Beside its main sensor, a scanner's head has three stations, 25 mm apart, for extra probes. This part fills one station and takes a probe's bracket. Heights are from the head's swivel axis, y to the rear.

- It fixes to the rear of a plate at y -27. The plate has a screw hole for M4 at height -27 and a 3 mm dowel at height -20 that stands out 4 mm.
- Above it is the flat underside of a hub, at height -17. At the right-hand station the hub ends 5.5 mm to the right of the station's middle. From 6 mm to the right of that middle there is a round brake, 44 mm across and centred on the swivel axis: stay clear of it.
- The bracket is held by one M4 screw from the front, at height -47.
- A camera moves behind it: stay forward of y -1.
- Probe: 0.3 kg.
- It must go on and off from below with the hub in place, and come back square.
- 75 a year.

One screw can't keep a part square, so the hub does it: the holder's flat top, 22 mm wide, butts against the underside. At the right-hand station the hub covers only 16.5 mm of that width, still on both sides of the dowel. The dowel then only has to set it sideways. It enters a vertical slot, 3.02 mm wide and open at the top, so the holder slides up from below. The slot ends 0.5 mm below the dowel's seat, and the top always touches first.

The shape is an L, milled from 6061 bar. The upright is 12 mm thick and takes the upper screw. Its top rear corner is 22.7 mm from the swivel axis, so at the right-hand station it clears the brake by 0.7 mm; the upright can't be made thicker there. The foot is 10 mm high and 24 mm deep, which puts solid metal behind the bracket's blind thread; in the upright alone the core hole would nearly break through. The foot ends at y -3, 2 mm short of the camera's space. A width of 22 mm leaves 3 mm between neighbours.

The model, in CadQuery:

```python
"""Probe holder. Its top butts on the hub, which keeps it square, and a dowel sets it sideways; the lower screw takes a probe's bracket."""

import cadquery as cq

PITCH = {1.6: 0.35, 2.5: 0.45, 3: 0.5, 4: 0.7, 5: 0.8, 6: 1, 10: 1.5}
CORE = {1.6: 1.25, 2.5: 2.05, 3: 2.5, 4: 3.3, 5: 4.2, 6: 5, 10: 8.5}
SLIP = 0.02
HUB_FRONT = -27
HUB_LOW = -17
HOLDER_DOWEL_Z = -20
HOLDER_SCREW_Z = -27
PROBE_SCREW_Z = -47
HOLDER_W, HOLDER_T, HOLDER_LOW, HOLDER_FOOT, HOLDER_REAR = 22, 12, -52.5, 10, -3
HOLDER_SLOT, HOLDER_SLOT_TRAVEL, HOLDER_SLOT_DEPTH = (0, HOLDER_DOWEL_Z + 2), 5, 5


def tapped(body, point, d, depth):
    """Blind threads; the core hole goes three pitches deeper."""
    return (
        body.moveTo(*point).hole(d, depth)
        .moveTo(*point).hole(CORE[d], depth + 3 * PITCH[d])
    )


holder = (
    cq.Workplane("YZ")
    .polyline([
        (HUB_FRONT, HOLDER_LOW),
        (HOLDER_REAR, HOLDER_LOW),
        (HOLDER_REAR, HOLDER_LOW + HOLDER_FOOT),
        (HUB_FRONT + HOLDER_T, HOLDER_LOW + HOLDER_FOOT),
        (HUB_FRONT + HOLDER_T, HUB_LOW),
        (HUB_FRONT, HUB_LOW),
    ])
    .close()
    .extrude(HOLDER_W / 2, both=True)
)
holder = holder.copyWorkplane(cq.Workplane("XZ", origin=(0, HUB_FRONT, 0)))
holder = holder.moveTo(0, HOLDER_SCREW_Z).hole(4, HOLDER_T)
holder = tapped(holder, (0, PROBE_SCREW_Z), 4, 9.5)
holder = (
    holder.moveTo(*HOLDER_SLOT)
    .slot2D(HOLDER_SLOT_TRAVEL + 3 + SLIP, 3 + SLIP, 90)
    .cutBlind(-HOLDER_SLOT_DEPTH)
)

result = holder
```
